Please design the last turning piece of a spray robot's wrist, which carries the gun. Zero is where its axis crosses that of the gear driving it.

The gun's face lies at 68 mm and follows ISO 9409-1-63-4-M6: Ø40 pilot, four M6 on Ø63 and a 6 mm pin hole. Drive comes from a straight bevel gear with 26 teeth, module 2.5 and 8 mm face width, at a shaft angle of 120°. The only bearing is a crossed roller, 70 × 86 × 8, from 34.5 to 42.5; a 1 mm shim beside it sets the mesh. From 51.5 to 56.5 a lip seal for Ø80 sits in a fixed ring. Hoses pass through the middle in a Ø38 sleeve, whose Ø45.84 bush ends at 26.5 and needs a ground seat.

Load: 13 kg, 100 mm ahead of the face and 100 mm off the axis; 34 N m of drive torque. Solvent mist. 300 a year.

Gear, bearing seat and gun face are one piece, so no joint between them adds play or run-out. It is turned from 16MnCr5, and the 26 teeth are milled. Only the toothed end and the seal's track at Ø80 are case-hardened, and the track is then ground: a lip seal needs at least 45 HRC under it, and the quenched core has only about 30.

The order of the diameters lets it be assembled. The bevel measures Ø67 over its tips, so the bearing and an M70 × 1 ring nut slip over it from behind. The nut clamps the inner ring and the shim against the shoulder at 43.5 mm. A groove at the bearing's face lets the thread run out.

The bore is Ø40 throughout, which gives both the standard pilot and the way for the hoses. At the toothed end it opens to a ground Ø46 socket for the sleeve's bush, with its floor at 27 mm, half a millimetre beyond the bush. The M6 holes are threaded 12 mm deep. A drilled dot on the rim marks zero.

The part in FreeCAD (millimetres):

```python
"""Tool flange."""

import math

import FreeCAD as App
import Part
from FreeCAD import Vector

OBLIQUE = 60  # J5 to J4, and J6 to J5
LEAD = 0.5  # lead-in chamfers
GAP = 0.5
PITCH = {3: 0.5, 4: 0.7, 5: 0.8, 6: 1, 8: 1.25, 10: 1.5, 12: 1.75, 16: 2}
ZERO_DOT = (2, 2.5)
TOOL_FACE = 68
TOOL_RING_TO = 57
TOOL_R, TOOL_SCREW_R, TOOL_PIN = 40, 31.5, 6  # ISO 9409-1-63-4-M6
BORE_R = 20  # hose bore, also the flange's pilot
WRIST_MODULE = 1.5
SHIM = 1
BEVEL_MODULE = 2.5
TOOL_BEVEL = (26, 8)
BEVEL_ADDENDUM, BEVEL_DEDENDUM = 0.8, 1
BACKLASH = {2: 0.16, WRIST_MODULE: 0.12, BEVEL_MODULE: 0.12}
TOOL_ROLLER = (70, 86, 8)
FLANGE_NUT = (70, 77, 6)
NUT_PITCH = 1
TOOL_BEARING_Z = 34.5
BEVEL_BACK = (39, 27)
CLIP_DEEP = 0.8
SLEEVE_R = 23
SLEEVE_LEG = 26.5

ORIGIN = Vector(0, 0, 0)
X_AXIS = Vector(1, 0, 0)
Z_AXIS = Vector(0, 0, 1)


def tan(angle):
    return math.tan(math.radians(angle))


def polar(r, angle):
    return r * math.cos(math.radians(angle)), r * math.sin(math.radians(angle))


def ring_of(r, count, start=0):
    return [polar(r, start + 360 * k / count) for k in range(count)]


def broken(points):
    """The corners of a turned section; a third number chamfers that corner."""
    out = []
    for before, p, after in zip(points[-1:] + points, points, points[1:] + points[:1]):
        if len(p) == 2:
            out.append(p)
        else:
            out += [tuple(p[i] + (q[i] - p[i]) * p[2] / math.dist(p[:2], q[:2]) for i in (0, 1)) for q in (before, after)]
    return out


def turn(section):
    points = [Vector(x, 0, z) for x, z in section]
    return Part.Face(Part.makePolygon(points + points[:1])).revolve(ORIGIN, Z_AXIS, 360)


def band(inner, outer, z0, z1):
    return [(inner, z0), (outer, z0), (outer, z1), (inner, z1)]


def drill(d, deep, thread=0, thread_deep=0):
    """A drill that enters the work at z = 0 and points down."""
    r, above = d / 2, 3
    wall = [(r, above), (r, -deep), (0, -deep - r / tan(70))]
    if thread:
        wall = [(thread / 2, above), (thread / 2, -thread_deep), (r, -thread_deep), *wall[1:]]
    return turn([(0, above), *wall])


def tapped(thread, deep):
    pitch = PITCH[thread]
    return drill(thread - pitch, deep + 3 * pitch, thread, deep)


def flank(module, teeth, radius):
    """Half the angle that an involute tooth of 20 degrees covers at a radius."""
    base = module * teeth / 2 * math.cos(math.radians(20))
    roll = math.acos(min(base / radius, 1))
    return 90 / teeth - math.degrees(BACKLASH[module] / (2 * module * teeth) + math.tan(roll) - roll - tan(20)) - 20


CONE = 90 - OBLIQUE / 2  # pitch cone of all bevel gears


def on_cone(teeth, part, high, across=0):
    """A point of a bevel gear whose apex is the origin: high above the pitch cone at the heel, and moved to that part of the cone distance."""
    along = BEVEL_MODULE * teeth / 2 / math.sin(math.radians(CONE))
    c, s = polar(1, CONE)
    return Vector(along * s + high * c, across, along * c - high * s) * part


def toe(gear):
    return 1 - gear[1] / on_cone(gear[0], 1, 0).Length


def bevel_blank(gear, back, bore):
    """The section from a bore, up the toe, over the face and down the outside to the back."""
    tip = on_cone(gear[0], toe(gear), BEVEL_ADDENDUM * BEVEL_MODULE)
    heel = on_cone(gear[0], 1, BEVEL_ADDENDUM * BEVEL_MODULE)
    start = (bore, tip.z + (tip.x - bore) * tan(CONE))
    return [start, (tip.x, tip.z), (heel.x, heel.z), (heel.x, back)]


def bevel_r(gear):
    return on_cone(gear[0], 1, BEVEL_ADDENDUM * BEVEL_MODULE).x


def bevel_flank(gear, share):
    """Height and half width of a gap at the heel, from its root (0) to the tips (1)."""
    virtual = gear[0] / math.cos(math.radians(CONE))
    pitch = BEVEL_MODULE * virtual / 2
    r = pitch + BEVEL_MODULE * (share * (BEVEL_ADDENDUM + BEVEL_DEDENDUM) - BEVEL_DEDENDUM)
    high, across = polar(r, 180 / virtual - flank(BEVEL_MODULE, virtual, r))
    return high - pitch, across


def bevel_span(gear):
    return toe(gear) - 0.06, (bevel_r(gear) + 0.3) / on_cone(gear[0], 1, -BEVEL_DEDENDUM * BEVEL_MODULE).x


def cut_bevel(blank, gear, phase=0):
    """Straight bevel teeth; with phase 0 a gap lies on +x, with 0.5 a tooth."""
    def section(part):
        sides = [bevel_flank(gear, s) for s in (0, 0.55, 1.1)]
        left, right = ([on_cone(gear[0], part, h, way * w) for h, w in sides] for way in (1, -1))
        return Part.Wire([
            Part.Arc(*left).toShape(),
            Part.LineSegment(left[2], right[2]).toShape(),
            Part.Arc(*right[::-1]).toShape(),
            Part.LineSegment(right[0], left[0]).toShape(),
        ])
    gap = Part.makeLoft([section(part) for part in bevel_span(gear)], True, True)
    return blank.cut([gap.rotated(ORIGIN, Z_AXIS, 360 * (k + phase) / gear[0]) for k in range(gear[0])])


TOOL_BEARING_TO = TOOL_BEARING_Z + TOOL_ROLLER[2]


def thread_relief(nut, face):
    """The groove in which a nut's thread runs out, at the bearing's face."""
    return band(nut[0] / 2 - CLIP_DEEP, nut[0] / 2 + 1, face - NUT_PITCH, face + NUT_PITCH)


def sleeve_socket():
    """The counterbore of a small bevel gear, in which a bore sleeve's bush and glide ring run."""
    return [(BORE_R, SLEEVE_LEG + GAP), (SLEEVE_R, SLEEVE_LEG + GAP), *bevel_blank(TOOL_BEVEL, BEVEL_BACK[1], bore=SLEEVE_R)]


def tool_flange_section():
    r, shoulder = TOOL_ROLLER[0] / 2, TOOL_BEARING_TO + SHIM
    return broken([*sleeve_socket(), (r, BEVEL_BACK[1], LEAD), (r, shoulder), (TOOL_R, shoulder, LEAD), (TOOL_R, TOOL_FACE, 1), (BORE_R, TOOL_FACE, 1)])


TOOL_GROOVE = thread_relief(FLANGE_NUT, TOOL_BEARING_Z)


def tool_flange_holes():  # ISO 9409-1-63-4-M6
    screws = [tapped(6, 12).translated(Vector(x, y, TOOL_FACE)) for x, y in ring_of(TOOL_SCREW_R, 4, 45)]
    pin = drill(TOOL_PIN, 9).translated(Vector(TOOL_SCREW_R, 0, TOOL_FACE))
    return [*screws, pin]


def tool_dot():
    dot = drill(*ZERO_DOT).rotated(ORIGIN, X_AXIS, -90)
    return dot.translated(Vector(0, TOOL_R, TOOL_RING_TO + 4))


def make_tool_flange():
    # the seam of the turned faces lies in a tooth gap
    flange = turn(tool_flange_section()).rotated(ORIGIN, Z_AXIS, 180 / TOOL_BEVEL[0])
    flange = flange.cut(turn(TOOL_GROOVE))
    flange = flange.cut([*tool_flange_holes(), tool_dot()])
    return cut_bevel(flange, TOOL_BEVEL, 0.5)


result = make_tool_flange()
Part.show(result)
```
